A rover's camera and two lamps need a housing that slides into a tilting metal ring from behind. Datum: the ring's centre, x across, y up, z to the front, in mm.

The ring is 22 deep. Its opening is 65 wide, with a flat top at y 22.5 and at least as much room below. Its upper corners have a radius of 3.3, and its rounded lower end is still 63.8 wide at y -22.5. One M3 screw comes down through the top at x 0, z 3 and reaches 6.5 mm in. Five thin wires and a plug arrive through a 9 mm hollow pin at the x-minus side, y 0, z 0.

The camera is a 32 mm square board with M2 holes at ±14 and a lens 14 in diameter and 11 long. The lamps snap into 8 mm holes in a 2 mm wall. A flat lid will close the back. It works outdoors among dust and twigs, and five are made a year.

The box carries only a few grams, but it has thin walls, threads and a close fit. I mill it from black acetal, which is light, insulates the board and throws no reflections into the lens. A mould for five a year is out of the question.

It measures 64.6 x 45 x 22 mm, with 0.2 mm of play at each side of the ring. The top lies against the ring's flat, and the M3 thread there is 7.5 mm deep.

The front has a tray 4 mm deep inside a 2 mm rim. The 2 mm wall behind it takes the lamps, 25.5 mm to either side, and a 26 x 20 mm lens window. The camera screws onto a seat at z -5, so the lens ends about 5 mm behind the rim. That keeps off a branch that lies across the rim, but not the end of a twig, and an open window would leave 6 mm on either side of the lens and 3 mm above and below it, where dust would reach the board. So a clear polycarbonate pane of 36 x 30 x 1 mm, its corners rounded to 2 mm, closes the window. It lies between the lamps and 1 mm behind the rim, on a frame of double-sided closed-cell foam tape 1 mm thick and 4 mm wide. Under the tape the wall is 3 mm thick, so the tape's seat stands 1 mm in front of the tray's floor. The tape's adhesive must be one made for low-energy plastics, because ordinary tape holds poorly on acetal. A lip 1.2 mm wide, milled with the tray, stands round the pane as high as its face, so that no twig catches its edge and no lamp shines into it.

All wires must stay behind the pane, whose back is at z 9, and I ask the wiring's designer for two changes. The camera's wires now loop up to z 9.6. Their plug ends at z 4, and bent over it at a radius of three times their 1.2 mm diameter, they reach only z 8.2. One of the two wires between the lamps now crosses in front of the wall, where the tape goes. It must run behind the wall and above the lens, beside the other one, where 4 mm are free.

From the back, a room of 61 x 22 mm gives space for lamps and wires, and a 9 mm side hole meets the hollow pin. Four M2 threads in the corners take the lid.

CAD program (CadQuery, mm):

```python
"""Camera box."""

from math import radians, tan
import cadquery as cq

PITCH = {2: 0.4, 3: 0.5}


def mirrored(*points):
    return [(side * x, y) for x, y in points for side in (-1, 1)]


INSIDE_R = 3.3  # inside corners
WIRE_HOLE_D = 9
HEAD_T = 22
BROW_Z = 22.5
CROWN_HOLE_AT = 3
BOX, BOX_CORNER_R, BOX_RIM, TRAY_DEPTH, BOX_WALL = (64.6, 2 * BROW_Z), 4, 2, 4, 2
LENS_WINDOW, LAMP_X, LAMP_D = (26, 20), 25.5, 8
PANE, PANE_CORNER_R, PANE_PLAY, PANE_TAPE_T = (36, 30, 1), 2, 0.2, 1  # a clear pane on foam tape closes the lens window
PANE_LIP_W, PANE_LIP_H = 1.2, 3  # the lip round it ends level with its face
BOX_ROOM, CAMERA_ROOM, CAMERA_SEAT, BOX_TAP, BOX_CROWN_TAP = (61, 22), (40, 34), -5, 6.5, 7.5
CAMERA_HOLES = mirrored((14, -14), (14, 14))  # 32 mm board camera: holes at 28, M12 lens
LID_SCREWS = mirrored((27, -17), (27, 17))


def rounded(size, radius, z, height):
    """A block with rounded upright corners, from z up (or down, if height is negative)."""
    return cq.Workplane(origin=(0, 0, z)).rect(*size).extrude(height).edges("|Z").fillet(radius)


def drill_depth(thread, depth):
    return depth + 2.5 * PITCH[thread]


def tapped(thread, depth):
    """A blind tapped hole, with its core drilled on past the thread."""
    r, core_r, drilled = thread / 2, (thread - PITCH[thread]) / 2, drill_depth(thread, depth)
    return (
        cq.Workplane("XZ")
        .polyline([
            (0, 0),
            (r, 0),
            (r, -depth),
            (core_r, -depth),
            (core_r, -drilled),
            (0, -drilled - core_r / tan(radians(59))),
        ])
        .close()
        .revolve(360, (0, 0), (0, 1))
        .val()
    )


def tapped_holes(plane, points, thread, depth):
    """Tapped holes down from the plane, at each of the points."""
    hole = tapped(thread, depth)
    return cq.Workplane(plane).pushPoints(points).eachpoint(lambda loc: hole.moved(loc), True)


def underside(z=0):
    """A plane that faces the back (-z) and keeps y but reverses x, for mirror-symmetric patterns."""
    return cq.Plane((0, 0, z), (-1, 0, 0), (0, 0, -1))


def pane_block(grow, z, height):
    """A block of the pane's outline, grown by that much on every side."""
    return rounded([side + 2 * grow for side in PANE[:2]], PANE_CORNER_R + grow, z, height)


TRAY_Z, LAMPS = HEAD_T / 2 - TRAY_DEPTH, mirrored((LAMP_X, 0))
BOX_CROWN = cq.Plane.named("ZX", (0, BOX[1] / 2, CROWN_HOLE_AT))

box = (
    rounded(BOX, BOX_CORNER_R, -HEAD_T / 2, HEAD_T)
    .cut(rounded([side - 2 * BOX_RIM for side in BOX], BOX_CORNER_R - BOX_RIM, TRAY_Z, TRAY_DEPTH))
    .union(pane_block(PANE_PLAY + PANE_LIP_W, TRAY_Z, PANE_LIP_H))
    .cut(pane_block(PANE_PLAY, TRAY_Z + PANE_LIP_H, -PANE[2] - PANE_TAPE_T))
    .cut(rounded(BOX_ROOM, INSIDE_R, TRAY_Z - BOX_WALL, -HEAD_T))
    .cut(rounded(CAMERA_ROOM, INSIDE_R, CAMERA_SEAT, -HEAD_T))
    .cut(rounded(LENS_WINDOW, 2, 0, HEAD_T))
    .cut(cq.Workplane(origin=(0, 0, TRAY_Z)).pushPoints(LAMPS).circle(LAMP_D / 2).extrude(-BOX_WALL))
)
for z, holes in ((CAMERA_SEAT, CAMERA_HOLES), (-HEAD_T / 2, LID_SCREWS)):
    box = box.cut(tapped_holes(underside(z), holes, 2, BOX_TAP))
box = box.cut(tapped_holes(BOX_CROWN, [(0, 0)], 3, BOX_CROWN_TAP))
box = box.cut(cq.Workplane("YZ", origin=(-BOX[0] / 2, 0, 0)).circle(WIRE_HOLE_D / 2).extrude(3))

result = box
```
